The underside of an aluminium hull rises toward the stern at 25.7°, and a yard trestle that steadies the vehicle there needs something level to bear on. Design the post between the two. On its vertical axis, the level foot is 145 mm below the hull plate's outer face; the lowest 10 mm of that is a closing disc, 184 mm in diameter with a 12.5 mm drain hole in its middle, which is welded on from below. The trestle pushes up with no more than 5 kN. The post is often under salt water, and twelve are needed a year.

Only two cuts are needed if the post is a round tube: one square for the disc, one mitred at 25.7° for the hull. It is sawn from 6061-T6, which welds to the hull without mixing metals in salt water. The length on the axis is 145 − 10 = 135 mm. A 190 mm outside diameter leaves a 3 mm step round the 184 mm disc for its weld, and the 10 mm wall lets the disc overlap the tube's end by 7 mm all round. The load hardly matters: 5 kN on 5,650 mm² is under 1 MPa. The wide tube spreads it over the hull plate, which a slim post would dent more easily.

The part in build123d (millimetres):

```python
"""Stern post. z = 0 is the tube's square end, 10 mm above the level foot; the mitre rises toward +x, which points aft."""

import math
from collections import namedtuple
from build123d import *

HULL_T = 12
BELLY_Z = 460
BELLY_REAR_Y = -20
SILL = (-560, 720)
RIB_T = 10
POST_D, POST_WALL, POST_Y, POST_LOW_Z = 190, 10, -415, 505
X = Vector(1, 0, 0)
Z = Vector(0, 0, 1)


def frame(origin, z_dir=Z, x_dir=None):
    return Location(Plane(origin, x_dir=x_dir, z_dir=z_dir))


def sided(side, at, thickness=None):
    """A place on the right, or its twin on the left; a flat plate of that thickness is turned over to get there."""
    if side > 0:
        return at
    plane, across = Plane(at), lambda v: Vector(-v.X, v.Y, v.Z)
    if thickness is None:
        return frame(across(plane.origin), across(plane.z_dir), across(plane.x_dir))
    return frame(across(plane.origin + plane.z_dir * thickness), -across(plane.z_dir), across(plane.x_dir))


class Facet(namedtuple("Facet", "outer t")):
    """One plate of a skin: its outer plane and its thickness. The piece lies on the inner plane."""

    @property
    def inner(self):
        return self.outer.offset(-self.t)

    @property
    def at(self):
        return Location(self.inner)

    @property
    def twin(self):
        return Facet(Plane(sided(-1, Location(self.outer))), self.t)

    def flat(self, point):
        """Where a point of the vehicle lies on the plate."""
        local = self.inner.to_local_coords(Vector(point))
        return local.X, local.Y

    def under(self, x, y):
        """The point of the outer face that is plumb with (x, y)."""
        n, o = self.outer.z_dir, self.outer.origin
        return Vector(x, y, o.Z - (n.X * (x - o.X) + n.Y * (y - o.Y)) / n.Z)

    def plan(self, points):
        return [self.flat(self.under(*p)) for p in points]


def facet(thickness, outward, a, b=None, c=None):
    """The plate through one point and square to outward, through two and level across, or through three."""
    a, normal = Vector(a), Vector(outward)
    if b is not None:
        normal = (Vector(b) - a).cross(X if c is None else Vector(c) - a).normalized()
        normal *= math.copysign(1, normal.dot(Vector(outward)))
    return Facet(Plane(a, x_dir=X if abs(normal.X) < 1e-9 else Z.cross(normal), z_dir=normal), thickness)


LOWER_STERN = facet(HULL_T, -Z, (0, *SILL), (0, BELLY_REAR_Y, BELLY_Z))
POST_L = LOWER_STERN.under(0, POST_Y).Z - POST_LOW_Z - RIB_T
POST_MITRE = math.degrees(math.atan2(SILL[1] - BELLY_Z, BELLY_REAR_Y - SILL[0]))
diameter = POST_D
wall = POST_WALL
length = POST_L
mitre = POST_MITRE

with BuildPart() as tube:
    with BuildSketch():
        Circle(diameter / 2)
        Circle(diameter / 2 - wall, mode=Mode.SUBTRACT)
    extrude(amount=length + diameter)
    split(bisect_by=Plane((0, 0, length), z_dir=(-math.tan(math.radians(mitre)), 0, 1)), keep=Keep.BOTTOM)

result = tube.part
```
